At the end of a robot's wrist, this flange turns the tool and passes its air lines. Its outer face is the datum and follows ISO 9409-1-50-4-M6: 63 mm spigot, 31.5 mm recess, four M6 and a 6 mm dowel on a 50 mm circle. Behind it, a lip seal runs on 55 mm diameter between 15 and 20 mm. At 24 mm the flange clamps a bearing's inner ring, 50 mm in bore, against a gear that has a 32 mm centring bore and four M4 threads on a 42 mm circle. A 24 mm tube through the gear ends 22 mm behind the face and is sealed by an O-ring of 1.5 mm cord. A 16 mm union stem sits in the middle. The drive gives 18.7 N·m at peak, and 7 kg hangs 94 mm ahead and 65 mm aside. Coolant is constant; 3,000 are built yearly.

The seal's lip decides the material: it would wear a groove in aluminium or soft steel. 42CrMo4 can be hardened on the 55 mm track alone and then ground; nickel plating keeps the piece from rusting.

All main surfaces are round, so the piece is turned in two chuckings and drilled. A 32 mm spigot centres it in the gear, and the shoulder behind the track clamps the bearing ring. Four M4 screws carry 18.7 / (4 × 0.021) = 223 N each by friction. Their heads are sunk 7 mm, clear of the tool.

These screws are turned 22.5° from the M6 threads and the dowel, which leaves 2.8 mm of metal between the bores. The M6 holes end blind in the 14 mm thick head, so no coolant gets through them; the M4 holes go through and leave room for sealing washers under the heads. The passage is 20 mm, and a 26.4 mm counterbore at the inner end holds the O-ring.

The part in CadQuery (millimetres):

```python
"""Tool flange. The outer face lies at z = 73 and looks up; what the brief places behind it lies at 73 less that distance."""

import cadquery as cq

FLANGE_AHEAD = 73
NOSE_AHEAD = 49
SEAL_BORE = 55
LINER_SEAL_BORE = 24
GLAND_DEPTH = 2.4
PITCH = 1
LEAD_IN = 0.5
SLIP = 0.04
SCREW_CIRCLE = 42
PASSAGE = 20
SPINDLE_PILOT = 32
FLANGE_D = 63
BOLT_COUNT, BOLT_CIRCLE, BOLT_SCREW = 4, 50, 6  # ISO 9409-1-50-4-M6
FLANGE_DOWEL = (25, 0)
LINER_END = 51
GEAR_SCREW_SUNK = 7


def turned(corners):
    """A round body about z, through (diameter, height) corners."""
    return (
        cq.Workplane("XZ")
        .polyline([(d / 2, z) for d, z in corners])
        .close()
        .revolve(360, (0, 0), (0, 1))
    )


def rod(*steps):
    """A round body about z, closed to the axis at both ends."""
    return turned([(0, steps[0][1]), *steps, (0, steps[-1][1])])


pilot = SPINDLE_PILOT - SLIP
rim = FLANGE_D - SLIP
gland = LINER_SEAL_BORE + GLAND_DEPTH
liner = LINER_SEAL_BORE + 0.2
liner_stop = LINER_END + 0.3
c = LEAD_IN

# (diameter, z) corners of turned steps, each outer edge chamfered
outside = [
    (pilot - 2 * c, 46), (pilot, 46 + c), (pilot, NOSE_AHEAD),
    (SEAL_BORE - 2 * c, NOSE_AHEAD), (SEAL_BORE, NOSE_AHEAD + c), (SEAL_BORE, 59),
    (rim - 2 * c, 59), (rim, 59 + c), (rim, FLANGE_AHEAD - c), (rim - 2 * c, FLANGE_AHEAD),
]
inside = [
    (gland + 2 * c, 46), (gland, 46 + c), (gland, 48),
    (liner + 2 * c, 48), (liner, 48 + c), (liner, liner_stop),
    (PASSAGE + 2 * c, liner_stop), (PASSAGE, liner_stop + c), (PASSAGE, 67 - c), (PASSAGE + 2 * c, 67),
    (31.5, 67), (31.5, FLANGE_AHEAD - c), (31.5 + 2 * c, FLANGE_AHEAD),
]
body = turned(outside + inside[::-1])

# gear screws and their heads
body = (
    body.faces(">Z")
    .workplane(origin=(0, 0, FLANGE_AHEAD))
    .polarArray(SCREW_CIRCLE / 2, 22.5, 360, 4)
    .cboreHole(4.5, 8, GEAR_SCREW_SUNK, depth=25)
)

# tool screws
core, threaded = BOLT_SCREW - PITCH, 8.6
drilled = threaded + 3 * PITCH
tap = rod(
    (0.01, -drilled - 0.18 * core), (core, -drilled), (core, -threaded),
    (BOLT_SCREW, -threaded), (BOLT_SCREW, 0),
).val()
tool_screws = (
    cq.Workplane("XY", origin=(0, 0, FLANGE_AHEAD))
    .polarArray(BOLT_CIRCLE / 2, 180 / BOLT_COUNT, 360, BOLT_COUNT)
    .eachpoint(lambda loc: tap.moved(loc), True)
)

# tool dowel
d, depth = 6, 7
tool_dowel = rod(
    (0.01, -depth - 1 - 0.18 * d), (d - 0.2, -depth - 1), (d - 0.2, -depth), (d, -depth), (d, 0)
).translate((*FLANGE_DOWEL, FLANGE_AHEAD))

result = body.cut(tool_screws).cut(tool_dowel)
```
